- Draws an aluminium belt pulley onto the tapered drive sleeve of a drill press and keeps it there. 5,000 are needed a year.
- Datum: the pulley's upper face, where its bore is 21.8 mm wide.
- The sleeve carries an M18 x 1.5 left-hand thread that ends 9.5 mm above the datum, the last 1 mm chamfered.
- The taper is 1:20, 21 mm in mean diameter, and passes 6.9 N m by friction alone; there is no key.
- The belt lid is 17 mm above the datum. The pulley's top step is 65 mm across.
- The sleeve turns clockwise seen from above, at up to 2,509 rpm. The motor starts at once and coasts to a stop without a brake.
- Indoors, dry; removed with a spanner for service.

The taper needs axial force to carry its torque. With friction of 0.15, that is 6.9 / (0.15 × 0.0105) × (0.15 + 0.025) = 770 N, which the nut must at least supply.

It is 28 mm across the flats. That leaves a bearing ring from 21.8 to 27.4 mm, and 770 N / 216 mm² = 3.6 MPa is gentle on aluminium. The height of 8 mm holds five turns of thread and stays inside the sleeve's full thread.

The left-hand thread suits the motion: at each start the nut lags behind the sleeve, and lagging tightens it. The slow coasting stop does little to undo it.

Free-cutting hexagon bar brings the flats with it, so the nut is bored, threaded and parted on the lathe with no milling. It is then faced, to sit square on the pulley, and blackened.

The model, in CadQuery:

```python
"""Pulley nut. M18 x 1.5, left-hand."""

import math
import cadquery as cq

PULLEY_NUT = (28, 8)
SLEEVE_THREAD = 18


def hexagon(across, height):
    """A hexagon with chamfered corners."""
    r, c = across / 2, across / 16
    envelope = (
        cq.Workplane("XZ")
        .polyline([
            (0, 0),
            (0.98 * r, 0),
            (1.2 * r, 1.2 * c),
            (1.2 * r, height - 1.2 * c),
            (0.98 * r, height),
            (0, height),
        ])
        .close()
        .revolve(360, (0, 0, 0), (0, 1, 0))
    )
    return (
        cq.Workplane("XY")
        .polygon(6, across / math.cos(math.pi / 6))
        .extrude(height)
        .intersect(envelope)
    )


def make_nut(d, across, height):
    return hexagon(across, height).faces(">Z").workplane().hole(d)


result = make_nut(SLEEVE_THREAD, *PULLEY_NUT)
```
